The rolled cover on a robot's arm ends in a flat oval plate, 272 mm wide and 164 mm high. A hose gland and a sensor stick out past it, and a passing trolley could hit them while the robot is parked. Design something that takes the knock first.

Datum: the plate's outer face and the oval's centre, y to the side, z up. The gland sits at y = 85, z = 12 and stands out 26 mm; its hose is soft and may be touched. The sensor's axis is at y = -10, z = 111; its tip is 28 mm out, it is 24 mm across, and it looks straight ahead, so keep its view free.

The plate is thin aluminium sheet. Count on a straight push of 100 N. It need not survive a driven collision. One on each line, so twelve a year.

A bow like a drawer handle is enough here: two feet on the plate and a bar across them. Laser cut flat from 6.35 mm 5052, it needs no bending and welds straight to the aluminium plate.

It stands out 52 mm at the top and 30 mm at the bottom. A flat obstacle therefore meets it 24 mm before the sensor and 26 mm before the gland. It sits upright at y = -50 and spans z = -58 to 74, which keeps it below the sensor's view and puts both feet on the plate.

The bar is about 8 mm wide. A push of 100 N halfway along its 118 mm free length gives 100 x 118 / 4 = 2,950 N mm, or about 45 MPa. Sideways it is much weaker, which the brief allows.

The model, in OpenSCAD:

```openscad
// Drum guard. x = 0 is the plate's outer face, and x points outward.
// z = 0 lies 68 mm below the oval's centre; y = 0 is the guard's own middle, which sits at y = -50 on the plate.

$fn = 96;

plate_6 = 6.35;
far = 52;
top = 142;
near = 30;
low = 10;
bar = 8;
corner = 2;

// Rounds every corner of a profile, inner and outer.
module rounded(r) {
    offset(r = r) offset(delta = -r)
        offset(r = -r) offset(delta = r)
            children();
}

module drum_guard() {
    rotate([90, 0, 0])
        linear_extrude(height = plate_6, center = true)
            rounded(corner)
                polygon([
                    [0, low],
                    [near, low],
                    [far, top],
                    [0, top],
                    [0, top - bar],
                    [far - bar - 1, top - bar],
                    [near - bar + 1, low + bar],
                    [0, low + bar]
                ]);
}

drum_guard();
```
